Behind the front of a biosafety cabinet lies the contaminated space that holds the exhaust filter. Design the removable cover for its opening.

- Datum: the opening's lower left corner, on the front frame. The opening is 772 mm wide and 342 high.
- M4 studs stand on a rectangle of 794 x 363 mm, which starts 10.5 mm left of the datum and 11.5 below it: six equal spaces on each long side, three on each short one. Their shoulders, 9 mm across, hold the cover 2.7 mm off the frame; a foam gasket fills the gap. Flange nuts, 12 mm across the flange, clamp the cover.
- To the left is a wall at 22 mm. Another cover begins 795 mm right of the datum and 23 below it.
- A glass sash slides past, 19 mm in front of the frame. Screw heads on its back stand 4.3 mm nearer.
- Tight at 500 Pa, from inside or outside.
- Exposed to solvent vapour and decontamination gas. It comes off only to change the filter.
- 400 a year.

A plain flat sheet is enough here, which keeps the cover thin where the sash passes. It is 1.5 mm 304, laser cut and passivated, with no paint for vapour or decontamination gas to attack.

I checked how far 500 Pa bows it. For a plate held at its edges, 0.12 p b⁴ / (E t³) = 0.12 x 0.0005 x 363⁴ / (193,000 x 1.5³) = 1.6 mm. The glass is 19 - 4.2 = 14.8 mm from the cover's face, and the screw heads on its back 14.8 - 4.3 = 10.5 mm, so flanges or ribs would add nothing.

The outline is 815 x 384 mm. It stays 1 mm clear of the wall and of the neighbouring cover, and reaches 10.5 mm beyond the stud lines, so the gasket is backed on both sides of them.

The 18 holes are 7 mm for M4 studs. This gives 1.5 mm of play all round for studs welded slightly out of place, yet the holes are smaller than the 9 mm shoulders, on which the cover must land to set the gasket's squeeze. With all the play to one side, a hole's edge is 3.5 + 1.5 = 5 mm from the stud's centre, still under the nut's flange, which reaches 6 mm. A plain M4 nut, 7 mm across flats, would not hold here.

The part in OpenSCAD (millimetres):

```openscad
// Exhaust cover, drawn where it sits in the cabinet: the brief's datum is at
// x = -594, y = 11, z = 1172, with y pointing inward and z up the frame.

$fn = 96;

INSIDE = 1232;
T = 1.5;
WALL = INSIDE / 2;
BOX_X = 200;  // wall of the exhaust box
BOX_S = 1150;  // floor of the exhaust box
FRAME_N = 11;
RIM = 22;
COVER_GAP = 2.7;
COVER_S = 1534;  // top of the covers
STUD_PITCH = 140;

COVER_N = FRAME_N - COVER_GAP - T;
EXHAUST_COVER = [[-WALL + 1, BOX_S], [BOX_X, BOX_S], [BOX_X, COVER_S], [-WALL + 1, COVER_S]];

function left(run) = [-run.y, run.x] / norm(run);

// Evenly along each side of a cover, in the middle of its gasket.
function rim_places(outline) =
    let (
        n = len(outline),
        lefts = [for (i = [0 : n - 1]) left(outline[(i + 1) % n] - outline[i])],
        inner = [for (i = [0 : n - 1])
            outline[i] + (lefts[(i + n - 1) % n] + lefts[i]) * (RIM - 1) / 2]
    )
    [for (i = [0 : n - 1])
        let (
            a = inner[i],
            run = inner[(i + 1) % n] - a,
            count = ceil(norm(run) / STUD_PITCH)
        )
        for (k = [0 : count - 1]) a + run * k / count];

module holes(places, d) {
    for (place = places)
        translate(place) circle(d = d);
}

module cover(outline) {
    translate([0, COVER_N + T, 0])
        rotate([90, 0, 0])
            linear_extrude(T)
                difference() {
                    offset(r = 3) offset(delta = -3) polygon(outline);
                    holes(rim_places(outline), 7);
                }
}

cover(EXHAUST_COVER);
```
